The right half of a walking aid's padded belt needs a cushion between the wearer and two metal hooks that carry a hip unit. Heights are from the hip pivot, lengths along the belt from the cushion's front end. The hooks are 22 mm wide, centred at 35 and 177 mm. They bend over the belt with their undersides at 96.5 mm, and edge tape takes 0.5 mm of that. The tape laps 6 mm over each face of the belt. Their 1.5 mm thick inner legs lie against the cushion's outer face and must not be felt through it. Webbing covers heights of 43 to 93 mm. The cushion may run back to 18 mm short of the spine, about 305 mm from its front end. It sits between cloth layers, is worn in sweat and rain, and 20,000 are needed a year.

The cushion has to hide two narrow metal legs from the wearer and follow the hip, so I use 6 mm foam, cut flat on a steel-rule die. A die gives any outline at no extra cost per piece, and I use that on the edges.

Under each hook the upper edge stays at 96 mm, just below the bend with its edge tape. Between the hooks and over the back nothing limits it, so it rises by up to 9 mm to pad more of the waist. The lower edge runs at 24 mm, well below the webbing, and dips to 13 mm at the front end.

The piece is about 300 mm long, which puts foam behind both hooks and on to the back. Its corners are rounded to 8 mm, so edge tape can be sewn round them in one length. It does not lie flat there: 6 mm in from the edge the radius is only 2 mm, so 12.6 mm of tape has to gather into 3.1 mm, and each corner gets a small pleat. I accept that, since the tape is only 0.5 mm thick and the corners lie clear of both hooks.

The model, in FreeCAD:

```python
"""Right waist pad, bent as it is worn. The origin is midway between the two hip pivots: Z is the height above them, Y points to the wearer's back and the right side is at -X. Lengths along the belt follow the bend from the pad's front end."""

import math
import FreeCAD as App
import Part
from FreeCAD import Vector

HIP_SPAN = 374
TOE_IN = 12.5
PLY_GAP = 0.05
PLATE_X = 9
PLATE_Z = -27
PLATE_R = 95
PLATE_END_T = 4.5
HOOK_ANGLE = 50
HOOK_W = 22
HOOK_T = 1.5
HOOK_TOP = 98
WEBBING_T = 1.2
WEBBING_PLAY = 0.5
SPINE_GAP = 36  # the padded band is in two halves, which are moved along the webbing to bring their units to the hips of any waist
CLOTH_T, PAD_T, LINING_T = 0.8, 6, 0.5
BINDING_T = 0.5
PAD_BOTTOM, PAD_END_DROP, PAD_DROP_L, PAD_RISE, PAD_PAST_HOOK, PAD_CORNER = 24, 11, 90, 9, 34, 8
STIFFENER_T = 1
BACK_ANGLE, BACK_FLAT, BACK_EASE, BACK_RISE_L = 48, 12, 36, 110
HOOK_INSIDE_R = PLATE_R - PLATE_END_T - HOOK_T
SPARE_R = HOOK_INSIDE_R - WEBBING_PLAY - WEBBING_T / 2  # of the webbing's spare ends, its outer ply
WEBBING_R = SPARE_R - WEBBING_T - PLY_GAP
BAND_T = CLOTH_T + STIFFENER_T + PAD_T + LINING_T
BAND_R = WEBBING_R - WEBBING_T / 2 - BINDING_T - BAND_T / 2
CLOTH_R = BAND_R + (BAND_T - CLOTH_T) / 2
STIFFENER_R = CLOTH_R - (CLOTH_T + STIFFENER_T) / 2
PAD_R = STIFFENER_R - (STIFFENER_T + PAD_T) / 2
PAD_TOP = HOOK_TOP - HOOK_T - BINDING_T


def polar(radius, angle):
    return Vector(radius * math.cos(math.radians(angle)), radius * math.sin(math.radians(angle)), 0)


def eased(x, start, end):
    """0 before start and 1 after end, with a smooth step between."""
    t = min(max((x - start) / (end - start), 0), 1)
    return t * t * (3 - 2 * t)


ON_BELT = App.Placement(
    Vector(-HIP_SPAN / 2, 0, 0),
    App.Rotation(Vector(0, 0, 1), TOE_IN) * App.Rotation(Vector(0, -1, 0), Vector(0, 0, 1), Vector(-1, 0, 0)),
)
WAIST_AXIS = Vector(PLATE_X, 0, PLATE_Z - PLATE_R)


class Run:
    """A strip standing on edge: where its middle starts, its heading, and its steps (length, turn in degrees; 0 is straight)."""

    def __init__(self, start, heading, steps):
        self.start = start
        self.heading = heading
        self.steps = steps

    @property
    def length(self):
        return sum(length for length, _ in self.steps)

    def at(self, distance):
        """The point and the heading that far along."""
        point, heading = self.start, self.heading
        for length, turn in self.steps:
            gone = min(max(distance, 0), length)
            swing = turn * gone / length
            chord = 2 * length / math.radians(turn) * math.sin(math.radians(swing / 2)) if turn else gone
            point, heading, distance = point + polar(chord, heading + swing / 2), heading + swing, distance - length
        return point, heading


def taut(circles, first, last, tails=(2, 2)):
    """A strip pulled tight round circles (centre, radius; negative for a right turn), from one heading to another, with straight tails."""
    headings, straights = [first], []
    for (a, ra), (b, rb) in zip(circles, circles[1:]):
        gap = b - a
        straights.append(math.sqrt(gap.Length ** 2 - (rb - ra) ** 2))
        headings.append(math.degrees(math.atan2(gap.y, gap.x) - math.atan2(rb - ra, straights[-1])))
    steps = [(tails[0], 0)]
    for (_, radius), before, after, straight in zip(circles, headings, headings[1:] + [last], straights + [tails[1]]):
        turn = math.copysign((after - before) * math.copysign(1, radius) % 360, radius)
        steps += [(radius * math.radians(turn), turn), (straight, 0)]
    centre, radius = circles[0]
    return Run(centre + polar(radius, first - 90) - polar(tails[0], first), first, steps)


def strip(run, thickness, low, high):
    """A strip of even width along the run."""

    def side(distance, way):
        point, heading = run.at(distance)
        return point + polar(thickness / 2, heading + way) + Vector(0, 0, low)

    left, right = [], []
    for way, edges in ((90, left), (-90, right)):
        gone = 0
        for length, turn in run.steps:
            if turn:
                curve = Part.Arc(side(gone, way), side(gone + length / 2, way), side(gone + length, way))
            else:
                curve = Part.LineSegment(side(gone, way), side(gone + length, way))
            edges.append(curve.toShape())
            gone += length
    front, back = [Part.LineSegment(side(end, 90), side(end, -90)).toShape() for end in (0, run.length)]
    face = Part.Face(Part.Wire(left + [back] + right[::-1] + [front]))
    return face.extrude(Vector(0, 0, high - low))


def waist_circles(radius):
    """Anticlockwise from the left hip to the back."""
    axis = ON_BELT.multVec(WAIST_AXIS)
    hip = Vector(-axis.x, axis.y, 0)
    back = hip - polar(BACK_EASE, BACK_ANGLE) + polar(BACK_FLAT, BACK_ANGLE + 90)
    return [(hip, radius), (back, radius + BACK_EASE)]


def band_run(radius):
    """A layer of the padded band's left half, from its front end to the spine."""
    hip, back = waist_circles(radius)
    front_hook = 90 - TOE_IN - HOOK_ANGLE  # the belt's heading there
    return taut([hip, back], front_hook - math.degrees((PAD_PAST_HOOK - PAD_CORNER) / BAND_R), 180, (PAD_CORNER + 1, back[0].x - SPINE_GAP / 2))


BAND_RUN = band_run(BAND_R)


def belt_edges(run, distance):
    """The padded band's lower and upper edge: it dips at its front end, and rises between the hooks and over the back."""
    tail = BAND_RUN.steps[0][0]
    along = tail - run.steps[0][0]  # as measured on the band's middle
    for (length, turn), (middle, _) in zip(run.steps, BAND_RUN.steps):
        along, distance = along + min(max(distance, 0), length) * (middle / length if turn else 1), distance - length
    hooks = [PAD_PAST_HOOK + 1, PAD_PAST_HOOK + 1 + BAND_R * math.radians(2 * HOOK_ANGLE)]
    clear = HOOK_W / 2 + 1
    between = min(max((along - hooks[0] - clear) / (hooks[1] - hooks[0] - 2 * clear), 0), 1)
    rise = math.sin(math.pi * between) ** 1.5 + eased(along, hooks[1] + clear, hooks[1] + BACK_RISE_L)
    return PAD_BOTTOM - PAD_END_DROP * (1 - eased(along, tail, PAD_DROP_L)), PAD_TOP + PAD_RISE * rise


def belt_layer(radius, thickness, count=50):
    """A layer of the left half, cut to the band's outline."""
    run = band_run(radius)
    sections = []
    for k in range(count + 1):
        distance = run.length * k / count
        (point, heading), (low, high) = run.at(distance), belt_edges(run, distance)
        past_end = polar(2 * ((k == count) - (k == 0)), heading)
        base = point + past_end + Vector(0, 0, low)
        across, up = polar(BAND_T, heading + 90), Vector(0, 0, high - low)
        sections.append(Part.makePolygon([base - across, base + across, base + across + up, base - across + up, base - across]))
    outline = Part.makeLoft(sections, True, False, False, 8)
    layer = strip(run, thickness, 0, PAD_TOP + 2 * PAD_RISE).common(outline)

    for end, turn in ((0, 180), (run.length, 0)):  # round corners
        (point, heading), (low, high) = run.at(end), belt_edges(run, end)
        height = high - low + 0.1
        kept = Part.makeBox(4 * PAD_CORNER, 2 * BAND_T, height, Vector(-4 * PAD_CORNER, -BAND_T, -height / 2))
        kept = kept.makeFillet(PAD_CORNER + 0.05, [e for e in kept.Edges if abs(e.Length - 2 * BAND_T) < 1e-6])
        waste = Part.makeBox(2 * PAD_CORNER, 2 * BAND_T, 2 * PAD_TOP, Vector(-PAD_CORNER, -BAND_T, -PAD_TOP)).cut(kept)
        place = App.Placement(point + Vector(0, 0, (low + high) / 2), App.Rotation(Vector(0, 0, 1), heading + turn))
        layer = layer.cut(waste.transformed(place.toMatrix()))
    return layer


def make_left_waist_pad():
    return belt_layer(PAD_R, PAD_T)


shape = make_left_waist_pad()

result = shape.mirror(Vector(0, 0, 0), Vector(1, 0, 0))
Part.show(result)
```
